A spraying drone's arm folds sideways at its root. This part is the fixed half of that hinge. Datum: the arm tube's axis level with the hinge pin; x outward, y toward the pin, z along the pin.

- Frame pad at x -66, with M8 threads at y ±36, z ±18.
- Hinge pin, 12 mm, at x 0, y 38. The arm's knuckle on it is 65 high over its bushes.
- Open, the knuckle's back face stands at x -16. Its upper and lower edges are chamfered by 5.5 mm. It needs adjustable stops at y -17, z ±18.
- A latch roller, 10 mm across and 80 long, comes in from -y and rests at x 36, y -42.8. It must be held against 4.6 kN outward on one end.
- Cables pass along the axis in a 30 mm liner; a 5 mm switch lies beside them at y -21.
- Lift of 496 N, 845 mm out from the pin.
- Spray, grit and daily washing. 2,000 a year.

Pin and latch both need support above and below the knuckle, so the part is two cheeks on a flange, 7 mm thick and 65 mm apart. I mill it from a 7075 block. The pin hole is reamed through both cheeks at once, which keeps it in line, and hard anodising protects the throats from wear.

Each cheek ends in a hook with a throat of 5.2 mm radius, close to the roller's 5 mm. The hook covers about 8 mm of the roller's height, and on 7 by 8 mm, 4.6 kN presses with 82 MPa. Bending strains it more. Behind the throat the cheek is 7 by 15.2 mm, and the roller pulls 12.8 mm off its middle: 59 N m, or 218 MPa, and 43 MPa of tension on top, about 260 MPa in all. A 7075 block this thick yields near 400 MPa, so the section holds 1.5 times the load. The throat's curve raises the bending about 1.7 times at its inner side, to some 420 MPa with the tension, so the surface there may yield a little at full load. That is the part's weak spot, where a crack would start. The drawing must change there: the cheek's upper corners at x 16 and x 48 both go to y -20, which makes it 17.6 mm deep behind the throat. The roller then pulls 14 mm off its middle: 64 N m, or 178 MPa, which the curve raises about 1.8 times. With 37 MPa of tension that is some 360 MPa, below yield.

At the pad the lift makes 496 × 0.911 = 452 N m. Taken about the upper edge by the two lower screws alone, 57.5 mm away, that is 3.9 kN each, which suits M8 and a 10 mm flange.

A 10 mm wall behind the knuckle takes two M10 set screws as stops. Behind it the block is hollowed and the cheeks have windows, to save weight. Inside corners of 5 to 6.5 mm radius let ordinary end mills cut them.

CAD program (build123d, mm):

```python
"""Hinge base. Two cheeks carry pin and hooks, whose throats fit the roller; the windows save weight, and the inside corners are round"""

import math
from collections import namedtuple
from build123d import *

CLEAR = {3: 3.4, 4: 4.5, 5: 5.5, 6: 6.6, 8: 9, 10: 11}
PITCH = {2.5: 0.45, 3: 0.5, 4: 0.7, 5: 0.8, 6: 1, 8: 1.25, 10: 1.5, 12: 1.75}
TAP_DRILL = {3: 2.5, 4: 3.3, 5: 4.2, 6: 5, 8: 6.8, 10: 8.5}
PX = (1, 0, 0)
NX = (-1, 0, 0)
NZ = (0, 0, -1)
BOTH = (1, -1)


def tan(angle):
    return math.tan(math.radians(angle))


def corners(x, y):
    return [(a * x, b * y) for a in BOTH for b in BOTH]


def rod(at, along, d, length, end_d=None):
    plane = Plane(origin=at, z_dir=along)
    return Solid.make_cone(d / 2, end_d / 2, length, plane) if end_d not in (None, d) else Solid.make_cylinder(d / 2, length, plane)


def turned(profile):
    """A solid of revolution about z from the corners (radius, z) of its half section."""
    with BuildPart() as part:
        with BuildSketch(Plane.XZ) as half:
            add(outline(profile))
        revolve(half.sketch, Axis.Z)
    return part.part


def outline(points):
    """A face from (x, y) corners; a third number rounds that corner."""
    flat = [p[:2] for p in points]
    area = sum(a[0] * b[1] - b[0] * a[1] for a, b in zip(flat, flat[1:] + flat[:1]))
    with BuildSketch() as sketch:
        Polygon(*(flat if area > 0 else flat[::-1]), align=None)
        for x, y, radius in (p for p in points if len(p) > 2):
            fillet(sketch.vertices().sort_by_distance((x, y, 0))[0], radius)
    return sketch.sketch


Bore = namedtuple("Bore", "at along d depth tap thread ream flat", defaults=(0, 0, False, False))


def clearance(at, along, size, depth):
    return Bore(at, along, CLEAR[size], depth + 1)


def tapped(at, along, size, thread):
    return Bore(at, along, TAP_DRILL[size], thread + 3 * PITCH[size], size, thread)


def drills(holes):
    """What the drills and taps take away; depths are to the end of the full diameter."""
    cutters = []
    for hole in holes:
        radius, point = hole.d / 2, 0 if hole.flat else hole.d / 2 / tan(59)
        mouth = [(hole.tap / 2, -1), (hole.tap / 2, hole.thread), (radius, hole.thread)] if hole.tap else [(radius, -1)]
        cutters.append(Plane(origin=hole.at, z_dir=hole.along) * turned([(0, -1), *mouth, (radius, hole.depth), (0, hole.depth + point)]))
    return cutters


def prism(face, z0, z1, plane=Plane.XY):
    return Solid.extrude(plane.offset(z0) * face.faces()[0], plane.z_dir * (z1 - z0))


def rounded_box(x, y, radius, z0, z1):
    return prism(outline([(x / 2, y / 2, radius), (-x / 2, y / 2, radius), (-x / 2, -y / 2, radius), (x / 2, -y / 2, radius)]), z0, z1)


def pair(shape):
    return [shape, shape.mirror(Plane.XZ)]


PIN_Y = 38
PIN_D = 12
BASE_BACK, BASE_FLANGE, BASE_Y, BASE_BODY_Y, STOP_X = -66, 10, 46, 25, -16
BASE_FACE, STOP_SCREWS = STOP_X - 0.5, [(-17, 18 * up) for up in BOTH]  # the open arm bears on two set screws, which set the latch's preload
CHEEK_IN = 32.5
CHEEK_OUT = 39.5
BASE_BOLTS, CABLE_BORE, STOP_WALL = corners(36, 18), 30, 10
SENSOR_AT = (-21, 0)
SENSOR_D = 5
ROLLER_AT = (36, -42.8)
ROLLER_D = 10
HOOK_X, HOOK_TIP = ROLLER_AT[0] + ROLLER_D / 2, -46
BASE_HOLES = [*(clearance((BASE_BACK, y, z), PX, 8, BASE_FLANGE + 4) for y, z in BASE_BOLTS),
              Bore((BASE_BACK, *SENSOR_AT), PX, SENSOR_D + 0.1, STOP_X - BASE_BACK + 1)]
STOP_HOLES = [tapped((BASE_FACE, y, z), NX, 10, STOP_WALL + 6) for y, z in STOP_SCREWS]
BASE_PIN_HOLE = Bore((0, PIN_Y, CHEEK_OUT), NZ, PIN_D, 2 * CHEEK_OUT + 1, ream=True)

face = BASE_BACK + BASE_FLANGE
floor = ROLLER_AT[1] + ROLLER_D / 2 + 0.2
with BuildPart() as part:
    extrude(Plane.XY.offset(-CHEEK_OUT) * outline([
        (BASE_BACK, -BASE_Y, 2), (face + 4, -BASE_Y), (-24, floor, 12), (HOOK_X, floor, ROLLER_D / 2 + 0.2), (HOOK_X, HOOK_TIP, 1), (46, HOOK_TIP, 2), (51, -38, 4), (48, -27, 6),
        (16, -15, 12), (16, PIN_Y + 14, 14), (-14, PIN_Y + 14, 20), (face + 4, BASE_Y), (BASE_BACK, BASE_Y, 2)]), 2 * CHEEK_OUT)
    add(prism(outline([(-8, -24, 5), (6, -24, 5), (6, 22, 5), (-8, 22, 5)]), -50, 50), mode=Mode.SUBTRACT)
    add(Pos(-39.5, 0, 0) * rounded_box(23, 30, 6.5, -50, 50), mode=Mode.SUBTRACT)
    mouth = [outline([(x, -CHEEK_IN, 6.5), (70, -CHEEK_IN), (70, CHEEK_IN), (x, CHEEK_IN, 6.5)]) for x in (BASE_FACE, face)]
    add(prism(mouth[0], -60, 60, Plane.XZ), mode=Mode.SUBTRACT)
    add(pair(prism(mouth[1], BASE_BODY_Y, 60, Plane.XZ)), mode=Mode.SUBTRACT)
    add(prism(outline([(-52, -22, 6.5), (BASE_FACE - STOP_WALL, -22, 6.5), (BASE_FACE - STOP_WALL, 22, 6.5), (-52, 22, 6.5)]), -60, 60, Plane.XZ), mode=Mode.SUBTRACT)
    add(rod((BASE_BACK, 0, 0), PX, CABLE_BORE, STOP_X - BASE_BACK + 1), mode=Mode.SUBTRACT)
    add(drills([*BASE_HOLES, *STOP_HOLES, BASE_PIN_HOLE]), mode=Mode.SUBTRACT)

result = part.part
```
